- An angle scale for a hobby servo: children read from it how far their program has turned the pointer.
- Datum: the output's axis, on top of the servo's case.
- A round tower, 11.6 mm across, rises 4.4 mm around the axis. A smaller lobe beside it, 5.6 across, is centred 6.4 from the axis and equally high.
- The case's top is flat, 22.6 mm long and 12 mm wide. The axis lies 6 mm from both long sides and from one end; the lobe is toward the other end.
- The pointer's hub turns 5 mm above the case. The pointer's tip sweeps half a circle at a radius of about 26 mm. It starts in line with the lobe and turns anticlockwise, seen from above.
- The scale must cover 180 degrees in equal steps and must not turn with the pointer.
- It is put on and taken off by hand, before the pointer. Indoor use, no load; 5,000 a year.

The scale carries no load, so card will do. At 1 mm thick it stays well below the hub.

The outline is a half disc of 26 mm radius, so the pointer's tip runs along its edge. A strip 16 mm deep continues behind the axis, surrounds the tower and keeps the card in one piece.

The strip's depth also makes the card lie flat. A strip of 9 mm would surround the tower, but would leave the centre of gravity 6.9 mm in front of the axis. The case ends at 6 mm, so the scale would tip forward by about 14 degrees, until the hole jams on the tower. The 16 mm (DIAL_FOOT) bring the centre of gravity to 2.9 mm, well over the case.

The hole follows both tower and lobe with 0.3 mm of play. The lobe stops the card from turning, with no clip or glue.

Eleven ticks divide the half circle into steps of 18 degrees. They run from 12 to 24.5 mm radius, clear of the lobe's hole, which ends at 9.5 mm. Each is engraved 0.3 mm deep, leaving 0.7 mm of card. One laser program cuts the outline and engraves the ticks, so the scale stays true to the hole that centres it.

The part in CadQuery (millimetres):

```python
"""Dial card. It drops over the servo's tower; its underside, z = 0, rests on the case.
SERVO_LOBE_X counts in the servo's own axes. The card is drawn half a turn from them, with the lobe toward +x."""

import cadquery as cq

SERVO_TOWER_D, SERVO_LOBE_D, SERVO_LOBE_X = 11.6, 5.6, -6.4
DIAL_T = 1
DIAL_R, DIAL_FOOT, DIAL_CORNER, DIAL_PLAY = 26, 16, 2, 0.3  # the foot balances the card on the case
DIAL_TICKS, DIAL_TICK_FROM, DIAL_TICK_TO, TICK_W, TICK_DEEP = 11, 12, 24.5, 0.15, 0.3

outline = (
    cq.Workplane("XY")
    .moveTo(DIAL_R, 0)
    .threePointArc((0, DIAL_R), (-DIAL_R, 0))
    .lineTo(-DIAL_R, -DIAL_FOOT)
    .lineTo(DIAL_R, -DIAL_FOOT)
    .close()
    .extrude(DIAL_T)
    .edges("|Z and <Y")
    .fillet(DIAL_CORNER)
)
tower = cq.Workplane("XY").circle(SERVO_TOWER_D / 2 + DIAL_PLAY).extrude(DIAL_T)
lobe = cq.Workplane("XY").center(-SERVO_LOBE_X, 0).circle(SERVO_LOBE_D / 2 + DIAL_PLAY).extrude(DIAL_T)
ticks = (
    cq.Workplane("XY", origin=(0, 0, DIAL_T))
    .polarArray((DIAL_TICK_FROM + DIAL_TICK_TO) / 2, 0, 180, DIAL_TICKS)
    .rect(DIAL_TICK_TO - DIAL_TICK_FROM, TICK_W)
    .extrude(-TICK_DEEP)
)

result = outline.cut(tower).cut(lobe).cut(ticks)
```
